Inside the nose of a battery-driven carrier, the switchgear needs a mounting between two side walls 578 mm apart. From its centre, x across and y rearward, M6 threads in the supporting ledges lie at ±279, ±60; a two-channel motor controller centred at x 140 has holes on 180 x 110 mm, a contactor at x -20 has two holes 72 mm apart in y, and a sealed board box centred at -170, -10 has holes on 190 x 70 mm, all for M5. The devices weigh about 2 kg, the controller gives off heat in hard turns, and panel and bulkhead leave about 100 mm to the front and rear; 60 machines a year take one each.

Two things matter here: carrying 2 kg over a 538 mm gap while the machine shakes, and drawing heat from the controller. A plain aluminium plate does both. I laser-cut it from 6 mm 5052 and leave it bare, so that the controller's base touches metal.

Under 21 N in the middle it sags by 21 x 538³ / (48 x 70,000 x 2,880) = 0.34 mm, which needs no folded edge. The same 6 mm gives the M5 screws more than seven turns of thread. All ten device holes are therefore tapped in the plate, and nobody has to hold a nut underneath.

It measures 576 x 160 mm, with 1 mm of play at each wall. Four 6.6 mm holes take the ledge screws, so the whole shelf can be wired on the bench and dropped in.

The part in CadQuery (millimetres):

```python
"""Shelf."""

import cadquery as cq

SIDES = (1, -1)
CLEAR = {3: 3.4, 4: 4.5, 5: 5.5, 6: 6.6, 8: 9, 10: 11, 12: 13.5}
BODY_W = 590
WALL_T = 6
WALL_OUT = BODY_W / 2
WALL_X = WALL_OUT - WALL_T
SHELF_T = 6
SHELF_L = 160
LEDGE = (20, 10)
SHELF_BOLTS = (2 * WALL_X - LEDGE[0], 120)
CONTROLLER_X, CONTROLLER_BOLTS = 140, (180, 110)
CONTACTOR_X, CONTACTOR_BOLTS = -20, 72
BOARD_AT = (-170, -10)
CASE_BOLTS = (190, 70)


def grid(size, centre=(0, 0)):
    return [(centre[0] + a * size[0] / 2, centre[1] + b * size[1] / 2) for a in SIDES for b in SIDES]


CONTROLLER_HOLES = grid(CONTROLLER_BOLTS, (CONTROLLER_X, 0))
CONTACTOR_HOLES = [(CONTACTOR_X, s * CONTACTOR_BOLTS / 2) for s in SIDES]
SWITCHGEAR_HOLES = CONTROLLER_HOLES + CONTACTOR_HOLES + grid(CASE_BOLTS, BOARD_AT)

result = (
    cq.Workplane("XY")
    .box(2 * WALL_X - 2, SHELF_L, SHELF_T, centered=(True, True, False))
    .edges("|Z")
    .fillet(4)
    .faces(">Z")
    .workplane(origin=(0, 0, SHELF_T))
    .pushPoints(grid(SHELF_BOLTS))
    .hole(CLEAR[6])
    .pushPoints(SWITCHGEAR_HOLES)
    .hole(5)
)
```
